- Carries the rotor of a small hoist motor, and lets it slip round on the motor shaft when the hook is overloaded.
- Lengths count from the face on which the inner clutch lining rubs.
- Laminated rotor core: bore 24 mm, from 5 to 81 mm. Its cage rings stand out 10 mm at each end, with a bore of 37 mm.
- Steel ring, 24 mm inside and 36 mm outside, from 81 to 86 mm: it backs the outer lining.
- Two plain bushes, 15 x 17 x 15 mm, one flush with each end; they run on the 15 mm shaft.
- Both linings measure 21 to 33 mm across and press on the ends with 200 N. Together they slip at 1.9 N m.
- Slip speed up to 2,740 rpm; dry, in the heat of a closed motor.
- 2,000 a year.

Core, ring and bushes leave a tube of 24 over 17 mm, so the wall is 3.5 mm. Strength doesn't decide it: 1.9 N m twists the tube with 1,900 x 12 / 24,400 = 0.9 N/mm². I turn it from C45 and grind the outside. The bore is reamed to 17 H7 for the bushes only when core and ring are on, because their grip closes it by about 0.02 mm, and the bushes would then sit too tight on the shaft.

The inner lining needs a solid steel face in front of the laminations. A flange 5 mm thick gives it one and stops the core as well. At 36 mm it covers the 33 mm lining and still clears the cage ring by 0.5 mm a side.

There is a flange at one end only. With a second one the core could not be pushed on, so the far end stays plain and takes the separate ring. The outside is 24.04 mm, an interference of 0.04 mm, which passes the rotor's torque without a key. Chamfers of 0.4 mm lead the bushes in.

Where the ground outside meets the flange, the tube has a groove 2 mm wide and 0.3 mm deep. Without it the wheel leaves a radius in that corner, and the core, whose bore has a sharp edge, stops a few tenths of a millimetre short of the flange. The groove's own corner radii are 0.3 mm at most, so that they don't rise past the ground outside. The wall there is still 3.2 mm, which the torque twists with 1.0 N/mm², and the tube grips the core over 74 of its 76 mm.

The part in OpenSCAD (millimetres):

```openscad
// Rotor sleeve. Carries the rotor on two bushes, so that it can turn on the shaft when the clutch slips.

$fn = 96;

PRESS = 0.04;
STACK_L = 76;
ROTOR_BORE = 24;
CLUTCH_D = 36;
SLEEVE_RIM = 5;  // the rotor's steel faces, on which the linings bear
BUSH_D = 17;  // the rotor's bushes
SLEEVE_L = STACK_L + 2 * SLEEVE_RIM;

edge = 0.5;  // chamfer of the outer edges
mouth = 0.4;  // chamfer of the bore
groove_w = 2;  // undercut beside the flange, where the grinding wheel runs out
groove_t = 0.3;  // its depth, and the most that its corner radii may be


// Revolves a profile of [diameter, z] about z.
module turn(profile) {
    rotate_extrude()
        polygon([for (p = profile) [p[0] / 2, p[1]]]);
}


last = ROTOR_BORE + PRESS;

turn([
    [BUSH_D, mouth],
    [BUSH_D + 2 * mouth, 0],
    [CLUTCH_D - 2 * edge, 0],
    [CLUTCH_D, edge],
    [CLUTCH_D, SLEEVE_RIM],
    [last - 2 * groove_t, SLEEVE_RIM],
    [last - 2 * groove_t, SLEEVE_RIM + groove_w],
    [last, SLEEVE_RIM + groove_w],
    [last, SLEEVE_L - edge],
    [last - 2 * edge, SLEEVE_L],
    [BUSH_D + 2 * mouth, SLEEVE_L],
    [BUSH_D, SLEEVE_L - mouth]
]);
```
